A battery pack in a small classroom robot must not rattle. It lies in a frame 6 mm high and 59.5 mm wide inside, with a 3 mm gap at each end of the pack; two pads fill these gaps and should press lightly. Two more go under the deck above the pack, where the headroom is 4.05 mm, and there the pack must still slide in and out freely. One pad for all four places is preferred, which makes 1200 a year.

The two places ask for opposite things, and one thickness can serve both. At 4 mm the pad is squeezed by a quarter in the 3 mm end gaps, which holds the pack lengthwise. Under the deck the same 4 mm just fills the 4.05 mm of headroom without pressing, so the pack still slides.

The width of 6 mm matches the frame's height, so an end pad stands neither above nor below it. The length of 52 mm fits inside the 59.5 mm bay with room to place it by hand.

Soft self-adhesive foam needs no other fixing. It is cut from strip on a steel-rule die, with corners of R1.

The part in CadQuery (millimetres):

```python
"""Battery pad."""

import cadquery as cq

FOAM = (52, 6, 4)
FOAM_R = 1

pad = (
    cq.Workplane("XY")
    .box(*FOAM, centered=(True, True, False))
    .edges("|Z")
    .fillet(FOAM_R)
)

result = pad
```
